A valve actuator's gear case needs a gasketed cover that carries two shaft ends and admits a hand key. The joint face is z = 0, outward positive; x/y in mm.
- Outline, mirrored about y = 0: 133/29, 121/44, 83/50, 65/50, 43/42, −71/42, −87/28.
- Case: M4 threads at 118.5/±38.5, 5/±36.5, −68/±36.5; 4 mm dowels, 3.7 high, at 57/−42 and −45/36.5.
- Flanged bushes, flanges seated at z = 15.8: layshaft at −12/0, 12 mm × 6 deep; hand shaft at 28/0, 16 mm × 8 deep. Side load 0.6 kN in a stall.
- Gears of 57 mm: at −52/0 and 28/0 up to z = 13.5, at −12/0 up to 4.5. The worm's end at −52/0 reaches 17.
- Hand shaft ends at 26.2 and turns at 200 rpm whenever the motor runs. A rubber plug, 25.2 mm × 4.5 with a 30 mm flange, closes the port.
- IP67, −28 to 60 °C.
- 2,000 a year for ten years.

Twenty thousand covers pay for a die, and A380 fills thin walls, so I die-cast the cover with its bosses and port in one piece. The joint face, both bush seats and the 4.05 mm dowel holes are then cut in one set-up, which keeps the shafts parallel to those in the case.

The joint flange is 7 mm thick, because neighbouring screws stand up to 114 mm apart and it has to press the gasket between them. Inside it the walls draw in and clear the large gears by just over 1 mm. The roof is 3 mm thick round its edge and 5.5 mm in the middle.

The layshaft's seat is bored 7 mm deep, to within 0.4 mm of the roof's outer face. A field raised by 2.5 mm brings the cover there to 2.9 mm.

Round the hand shaft a 34 mm boss rises 5.5 mm above that field. Its recess, 24 mm wide and 5 deep, grips the plug, and its rim supports the plug's flange. The recess floor is level with the shaft's end, so the key finds the socket easily.

A key left in that shaft whirls with it when the motor starts and can strike a hand, and a plain cover would give no warning. The raised field beside the port therefore carries the words "KEEP POWER OFF WHILE KEY IS IN", cast in letters 4 mm high and raised by 0.5 mm. One line would be about 110 mm long and the field has 77 mm there, so they stand in two. They read with −y up, as the cover sits on an upright valve.

The part in CadQuery (millimetres):

```python
"""Gear cover. Its joint face, z = 0 in the brief, lies at z = GEAR_LID = 65.8 here."""

from math import radians, tan
import cadquery as cq


def mirrored(half):
    """A whole outline from its upper half."""
    return half + [(x, -y) for x, y in reversed(half)]


RUN = 0.05
PLAY = 0.3  # end play of shafts
RIGHT = 65
PAD_H = 10
SHAFT_H = 60
LOBE = [(133, 29), (121, 44), (83, SHAFT_H - PAD_H)]
GEAR_FLOOR = 52
GEAR_FACE = 65
GEAR_CASE = mirrored(LOBE + [(RIGHT, LOBE[-1][1]), (43, 42), (-71, 42), (-87, 28)])
GEAR_SCREWS = mirrored([(118.5, 38.5), (5, 36.5), (-68, 36.5)])
GEAR_DOWELS = [(57, -42), (-45, 36.5)]
DOWEL_D = 4
SEAL_GAP = 0.8
MODULE = 1
PINION_TEETH = 25
WHEEL_TEETH = 55
WORM_MODULE = 2
WORM_TEETH = 40
WORM_D = 24
WORM_X = -(WORM_D + WORM_MODULE * WORM_TEETH) / 2
LAY_X = WORM_X + MODULE * (PINION_TEETH + WHEEL_TEETH) / 2
HAND_X = LAY_X + MODULE * (PINION_TEETH + WHEEL_TEETH) / 2
GEAR_BUSH_D, GEAR_BUSH_FLANGE_T = 12, 2
HAND_BUSH_BORE, HAND_BUSH_D = 12, 16
PLANE_A = GEAR_FLOOR + GEAR_BUSH_FLANGE_T + PLAY
WHEEL_W = 8
PINION_W = 9
PLANE_B = PLANE_A + WHEEL_W
GEAR_END = PLANE_B + WHEEL_W + PINION_W
GEAR_LID, GEAR_LID_T, GEAR_ROOF, PORT_TOP, PORT_D, CAP_D, CAP_DEPTH = GEAR_FACE + SEAL_GAP, 7, 89, 97, 34, 24, 5
COVER_BOSS = GEAR_END + PLAY + GEAR_BUSH_FLANGE_T


def level(z):
    return cq.Workplane("XY", origin=(0, 0, z))


def drill(z, places, d, depth):
    """Round holes, drilled upwards from the level z."""
    return level(z).pushPoints(places).circle(d / 2).extrude(depth)


def rounded(points, r):
    return cq.Sketch().polygon(points + points[:1]).vertices().fillet(r).reset()


def drafted(outline, z, height, draft):
    """Extrudes an outline from a level; it narrows on its way by the draft."""
    return level(z).placeSketch(outline).extrude(height, taper=draft)


def boss(x, z, r, height, draft=2):
    """A round boss with the radius r at its top; it hangs down if the height is negative."""
    h = abs(height)
    cone = cq.Solid.makeCone(
        r + h * tan(radians(draft)), r, h, cq.Vector(x, 0, z), cq.Vector(0, 0, 1 if height > 0 else -1)
    )
    return cq.Workplane(obj=cone)


def lettering(text, x, y, z):
    """Letters 4 high, raised by 0.5 from the level z and rooted as deep; they read with -y up."""
    return level(z - 0.5).transformed((0, 0, 180), (x, y, 0)).text(text, 5.7, 1, kind="bold")


def gear_cover_casting():
    # With the port for the hand key
    crown = mirrored([(119, 20), (89, 43), (66, 43), (43, 32.5), (-67.5, 32.5), (-84.5, 15.5)])
    room = mirrored([(116, 19), (88, 40), (66.5, 40), (43.5, 30), (-66, 30), (-82, 14)])
    ridge = mirrored([(100, 11), (83, 23), (-49, 23), (-69, 9)])

    hollow = drafted(rounded(room, 3), GEAR_LID, GEAR_ROOF - 3 - GEAR_LID, 1.5)
    for x, r in ((LAY_X, 9), (HAND_X, 11.5)):
        hollow = hollow.cut(boss(x, GEAR_ROOF, r, COVER_BOSS - GEAR_ROOF))

    return (
        drafted(rounded(GEAR_CASE, 2), GEAR_LID, GEAR_LID_T, 2)
        .union(drafted(rounded(crown, 4), GEAR_LID + GEAR_LID_T, GEAR_ROOF - GEAR_LID - GEAR_LID_T, 1.5))
        .faces(">Z")
        .edges()
        .fillet(1.5)
        .union(drafted(rounded(ridge, 5), GEAR_ROOF, 2.5, 45))
        .union(boss(HAND_X, GEAR_ROOF, PORT_D / 2, PORT_TOP - GEAR_ROOF))
        .cut(hollow)
        .cut(boss(LAY_X, COVER_BOSS, 5, 6, 3))
        .cut(boss(HAND_X, COVER_BOSS, 5.8, PORT_TOP - CAP_DEPTH - COVER_BOSS, 3))
        .cut(boss(HAND_X, PORT_TOP, CAP_D / 2, -CAP_DEPTH, 1.5))
        # The hand shaft turns with the motor, and so would a key left in it
        .union(lettering("KEEP POWER OFF", -28, -3.5, GEAR_ROOF + 2.5))
        .union(lettering("WHILE KEY IS IN", -28, 3.5, GEAR_ROOF + 2.5))
    )


result = (
    gear_cover_casting()
    .cut(drill(GEAR_LID, GEAR_SCREWS, 4.5, GEAR_LID_T))
    .cut(drill(GEAR_LID, GEAR_DOWELS, DOWEL_D + RUN, 4))
    .cut(drill(COVER_BOSS, [(LAY_X, 0)], GEAR_BUSH_D, 7))
    .cut(drill(COVER_BOSS, [(HAND_X, 0)], HAND_BUSH_D, 8.5))
    .cut(drill(COVER_BOSS, [(HAND_X, 0)], HAND_BUSH_BORE + 1, 15))
)
```
